The front axle beam of a robotic mower rocks 3 degrees each way about a fixed lengthwise pin of 19.98 mm, and this piece holds that pin in the frame's front member, an aluminium tube 30 mm square with 2 mm walls, crossing it at mid-height. The beam's load, 370 N with shocks, acts up to 72 mm ahead of the tube's middle, when the casters swing forward; a bush flange of 25 mm faces the front end of the piece, and a retaining ring of 24 mm on the pin bears on its rear end. It may stand up to 5 mm out of the tube at each side; 400 a year, for use in wet grass.

Left to itself the pin would rest on two 2 mm edges of the tube and wear them oval. A sleeve right through the tube spreads the load. It is 36 mm long, so 3 mm stands out on each side for a weld all round.

The load tilts the pin with up to 370 x 72 = 26.6 N m. Over 36 mm of a 20 mm bore the highest pressure is about 6 x 26,600 / (20 x 36²) + 0.5 = 7 MPa, which aluminium bears well. Aluminium 6061 also welds to the tube.

The bore is 20.1 mm, 0.12 mm over the pin, so the pin slides in by hand. The welds can draw the thin ring in by more than that, so the bore must be reamed to 20.1 mm again once the sleeve is welded into the tube. An outside of 25 mm leaves a wall of 2.45 mm and end faces wide enough for the bush flange and the retaining ring. It is a plain turned ring with 0.5 mm chamfers.

CAD program (CadQuery, mm):

```python
"""Pivot sleeve."""

import cadquery as cq

PIVOT_D, SLEEVE_LENGTH, SLEEVE_D = 20, 36, 25
EDGE = 0.5

result = (
    cq.Workplane("XY")
    .circle(SLEEVE_D / 2)
    .circle((PIVOT_D + 0.1) / 2)
    .extrude(SLEEVE_LENGTH)
    .edges("%CIRCLE")
    .chamfer(EDGE)
)
```
